In a robotic mower the cutting motor's carrier slides up and down on two rods. This part covers it, holds the rods' upper ends and carries the height motor.

Positions are from the cutter's axis, heights from the base plate's top.

- Rods: 8 mm, at radius 44 and 145 and 325 degrees. They end at 90 mm, with some length tolerance. The first guides; the second's distance scatters by 0.3 mm.
- The carrier sweeps a radius of 57.1 mm and must stop with its top at 78.8 mm. Its magnet's post, 11.5 mm across, stands under the middle of the position switch and then reaches 87.8 mm.
- Lifting screw at (-48, 0): its 10 mm head ends at 89.7 mm and pushes up with 300 N at peak.
- Height motor above it: seat at 93 mm, 6.8 mm collar, two M3 threads 8.5 mm either side in y.
- Position switch: seat at 93 mm, radius 42, 240 degrees, holes 21 mm apart, square to the radius, for 2.9 mm thread-forming screws.
- Chassis bosses: four at radius 69, at 45 degrees and every 90, for 4.2 mm screws. Pegs on the base reach radius 59.
- The motor's cable leaves at the middle.
- 20,000 a year.

One deep cup does all of this, and with 0.8 degrees of draft it leaves a plain two-part mould. Glass-filled PA6 keeps the rods in place beside a warm motor and takes the screw's thrust. The side wall is about 2.4 mm and the roof 3 mm. The roof's underside lies at 90 mm, 0.3 mm over the screw's head, so the 300 N goes into it and not into the height motor.

Two bosses hang from the roof to 78.8 mm. Their ends are the carrier's upper stop, and their bores hold the rods. Each bore runs 1 mm past its rod's end for the length tolerance. One is round, and 0.04 mm loose at its inner end. The other is a slot 8.7 mm long toward the axis, so the rods' distance may scatter by 0.35 mm without binding the slide.

At the open end the wall passes just outside the base's pegs and centres itself on them. Four ears on a 2.5 mm flange take the screws into the chassis. A 56 mm hole in the roof lets the cable move.

The model, in CadQuery:

```python
"""Guide housing. Z is the cutter's axis and counts from the ground: the base plate's top lies at BASE_TOP, 119.2."""

import math
import cadquery as cq

CUT_Z = 40
CUT_TRAVEL = 20
BIG_CLEAR = 4.6
SMALL_PILOT = 2.3
SMALL_BOSS = 6.2


def lean(degrees):
    return math.tan(math.radians(degrees))


def revolved(*profile):
    """A solid of revolution about Z from (radius, height) corners."""
    return cq.Workplane("XZ").polyline(profile).close().revolve(360, (0, 0, 0), (0, 1, 0))


def cone(root, tip, d, draft=1):
    """A round boss or core pin along Z, d across at its tip."""
    return revolved((0, root), (d / 2 + abs(tip - root) * lean(draft), root), (d / 2, tip), (0, tip))


def oblong(length, width, radius):
    return cq.Sketch().rect(length, width).vertices().fillet(radius)


def pilot(mouth, tip, d):
    """A cored hole for a thread-forming screw, with its lead-in."""
    way = math.copysign(0.5, tip - mouth)
    return revolved((0, mouth - way), (d / 2 + 1, mouth - way), (d / 2, mouth + way), (d / 2, tip), (0, tip))


def slot(mouth, floor, length, width):
    """A cored slot along X, with its sizes at its floor."""
    ends = [
        oblong(length + more, width + more, (width + more) / 2 - 0.1).moved(cq.Location((0, 0, z)))
        for z, more in ((mouth, 2 * abs(mouth - floor) * lean(0.6)), (floor, 0))
    ]
    return cq.Workplane("XY").placeSketch(*ends).loft(ruled=True)


WALL = 3
GUIDE_BASE_Z = 116.2
GUIDE_SCREW_R = 69
CUP_TOP = CUT_Z + 138
ROD_R = 44
ROD_LENGTH = 90
SCREW_X = -48
# the guiding rod stands 28 from the height screw, less than the 30 over which the carrier is guided on it; the other only keeps the carrier from turning
GUIDE_WAY = cq.Location((0, 0, 0), (0, 0, 1), 145)
STEADY_WAY = cq.Location((0, 0, 0), (0, 0, 1), 325)
GUIDE_ROD = GUIDE_WAY * cq.Location((ROD_R, 0, 0))
STEADY_ROD = STEADY_WAY * cq.Location((ROD_R, 0, 0))
HOME_R = 42
HOME_WAY = cq.Location((0, 0, 0), (0, 0, 1), 240)
HOME_SCREWS = [HOME_WAY * cq.Location((HOME_R, y, 0)) for y in (10.5, -10.5)]
BASE_TOP = GUIDE_BASE_Z + WALL
HOUSING_Z = BASE_TOP + ROD_LENGTH
ROD_ROOM = 1  # over the rods' ends, for the length tolerance of ISO 2338 pins
HEIGHT_MOTOR_SCREWS = [(SCREW_X, 8.5), (SCREW_X, -8.5)]
FLANGE = 2.5


def guide_plan(radius):
    plan = cq.Sketch().circle(radius)
    for angle in (45, 135):
        plan = plan.slot(2 * GUIDE_SCREW_R, 13, angle=angle)
    return plan.clean()


def sharp_inside(edge):
    """The foot of the wall on the flange, and all edges of the ceiling."""
    z = edge.Center().z
    if abs(z - HOUSING_Z) < 0.01:
        return True
    return abs(z - BASE_TOP - FLANGE) < 0.01 and edge.geomType() == "CIRCLE" and 60 < edge.radius() < 63


stop = CUP_TOP + CUT_TRAVEL
housing = (
    cq.Workplane("XY", origin=(0, 0, BASE_TOP))
    .placeSketch(guide_plan(63.5))
    .extrude(FLANGE)
    .union(cone(BASE_TOP + 1, HOUSING_Z + WALL, 120.6, 0.8).faces(">Z").edges().fillet(4))
    .cut(cone(BASE_TOP, HOUSING_Z, 115.8, 0.8))
)
for rod in (GUIDE_ROD, STEADY_ROD):
    housing = housing.union(cq.Workplane(obj=cone(HOUSING_Z + 1, stop, 13).val().moved(rod)))
for screw in HOME_SCREWS:
    housing = housing.union(
        cq.Workplane(obj=cone(HOUSING_Z + 1, HOUSING_Z - 4.5, SMALL_BOSS - 0.6).val().moved(screw))
    )
housing = housing.edges().filter(sharp_inside).fillet(1.4)

guide_bore = revolved(
    (0, stop), (4.6, stop), (4.14, stop + 0.6), (4.02, HOUSING_Z + ROD_ROOM), (0, HOUSING_Z + ROD_ROOM)
)
housing = housing.cut(cq.Workplane(obj=guide_bore.val().moved(GUIDE_ROD)))
# takes up the scatter of the rods' distance
steady_slot = slot(stop, HOUSING_Z + ROD_ROOM, 8.7, 8.04)
housing = housing.cut(cq.Workplane(obj=steady_slot.val().moved(STEADY_ROD)))

top_holes = (
    cq.Workplane("XY", origin=(0, 0, HOUSING_Z - 1))
    .circle(56 / 2)  # for the cutting motor's cable
    .moveTo(SCREW_X, 0)
    .circle(7 / 2)
    .pushPoints(HEIGHT_MOTOR_SCREWS)
    .circle(3.4 / 2)
    .extrude(5)
)
housing = housing.cut(top_holes)
for screw in HOME_SCREWS:
    housing = housing.cut(
        cq.Workplane(obj=pilot(HOUSING_Z + WALL, HOUSING_Z - 5, SMALL_PILOT).val().moved(screw))
    )
flange_holes = (
    cq.Workplane("XY", origin=(0, 0, BASE_TOP - 1))
    .polarArray(GUIDE_SCREW_R, 45, 360, 4)
    .circle(BIG_CLEAR / 2)
    .extrude(5)
)
housing = housing.cut(flange_holes)

result = housing
```
